The first boom of a demolition robot swings on a pin at its foot. This part is the boom's half of that joint. All distances are from the arm's middle plane, the same on both sides.

- Boom: two side plates, 52 to 67 mm, weldable, holes cut to suit.
- Turret: fixed bosses with inner faces at 112 mm.
- Two bronze bushes for a 50 mm pin are pressed in from the ends: 60 mm outside, 50 mm long in all, including a thrust collar 66 mm across and 3 mm thick. Each collar needs 1 mm of play to the boss.
- An O-ring, 76 mm outside, lies round each collar and seals on the end face.
- One M10 grease nipple must serve both bushes.
- Load: 200 kN across the axis, while it swings through 84°.
- Dust and water; 100 a year.

Bushes wide apart hold the boom steady sideways, so I use the whole gap between the bosses. Taking off 1 mm of play and a 3 mm collar at each end leaves a tube 216 mm long.

The bore is 60 mm right through, so one boring bar can finish both seats in line after welding. Between the bushes 122 mm of bore stay free and hold grease, which one radial nipple hole in the middle fills.

The outside is 90 mm, which gives the O-rings a face and leaves a 15 mm wall. The tube overhangs the boom's plates: 100 kN at the middle of a bush acts about 26 mm from the middle of the plate. On a section modulus of 57 cm³ that is 46 N/mm², low enough for the welds beside it.

S355 hollow bar is turned to size, and the seats are honed last.

The part in build123d (millimetres):

```python
"""Foot tube."""

import math
from collections import namedtuple
from build123d import *

CHEEK_Y = (122, 147)
SIDE_PLAY = 1
CHEEK_SEAT = CHEEK_Y[0] - 10  # inner face of the turret's boss, which stands 10 out from its plate
BIG_PIN = 50
NIPPLE_POCKET = (20, 5)  # diameter and depth of a pocket for the nipple; this tube has none
BIG_BOSS = 90
BUSH_WALL = 5
BUSH_COLLAR = 3
SIDE, END, PLAN = Plane.XZ, Plane.YZ, Plane.XY  # the normal of SIDE points to -Y
CUT, FAR = Mode.SUBTRACT, 2500
Eye = namedtuple("Eye", "x y r")  # an outline wraps round this circle; a negative radius is a hollow


def polar(r, degrees, about=(0, 0)):
    return about[0] + r * math.cos(math.radians(degrees)), about[1] + r * math.sin(math.radians(degrees))


def heading(a, b):
    return math.degrees(math.atan2(b[1] - a[1], b[0] - a[0]))


def trace(nodes, closed=True):
    """Lines and arcs through corners (x, y), rounded corners (x, y, radius) and eyes, anticlockwise."""
    reach = [n.r if isinstance(n, Eye) else 0 for n in nodes]
    ways = []
    for k, a in enumerate(nodes):
        j = (k + 1) % len(nodes)
        ways.append(heading(a, nodes[j]) - math.degrees(math.asin((reach[j] - reach[k]) / math.dist(a[:2], nodes[j][:2]))))
    turns = []
    for k, node in enumerate(nodes):
        enter, leave = ways[k - 1], ways[k]
        if isinstance(node, Eye):
            sweep = (leave - enter) % 360 if node.r > 0 else -((enter - leave) % 360)
            turns.append([polar(node.r, enter - 90 + sweep * f, node) for f in (0, 0.5, 1)])
        elif len(node) == 3:
            sweep = (leave - enter + 180) % 360 - 180
            r = math.copysign(node[2], sweep)
            centre = polar(r, enter + 90, polar(-r * math.tan(math.radians(sweep / 2)), enter, node))
            turns.append([polar(r, enter - 90 + sweep * f, centre) for f in (0, 0.5, 1)])
        else:
            turns.append([tuple(node)])
    edges = []
    for k, turn in enumerate(turns):
        if len(turn) == 3:
            edges.append(Edge.make_three_point_arc(*turn))
        onward = turns[(k + 1) % len(turns)][0]
        if (closed or k < len(turns) - 1) and math.dist(turn[-1], onward) > 1e-4:
            edges.append(Edge.make_line(turn[-1], onward))
    return edges


def contour(*nodes):
    return Face(Wire(trace(nodes)))


def disc(d, start, end, plane=PLAN, at=((0, 0),), mode=Mode.ADD):
    with Locations(plane.offset((start + end) / 2)), Locations(*at):
        Cylinder(d / 2, end - start, mode=mode)


def drill(d, at=((0, 0),), plane=PLAN, start=-FAR, end=FAR):
    disc(d, start, end, plane, at, CUT)


def spin(profile, plane=PLAN, mode=Mode.ADD):
    """Revolves a profile of (radius, height) about the plane's normal."""
    revolve(plane.from_local_coords(SIDE.from_local_coords(contour(*profile))), Axis(plane.origin, plane.z_dir), mode=mode)


def sleeve(outside, bore, start, end, lead=1):
    """A turned ring with lead-in chamfers."""
    a, b = bore / 2, outside / 2
    spin([(a + lead, start), (b - lead, start), (b, start + lead), (b, end - lead), (b - lead, end), (a + lead, end), (a, end - lead), (a, start + lead)])


outside = BIG_BOSS
pin = BIG_PIN
half = CHEEK_SEAT
sunk = 0

with BuildPart() as part:
    sleeve(outside, pin + 2 * BUSH_WALL, SIDE_PLAY + BUSH_COLLAR - half, half - SIDE_PLAY - BUSH_COLLAR)
    drill(10, plane=END, start=0)
    if sunk:
        drill(NIPPLE_POCKET[0], plane=END, start=outside / 2 - sunk)

result = part.part
```
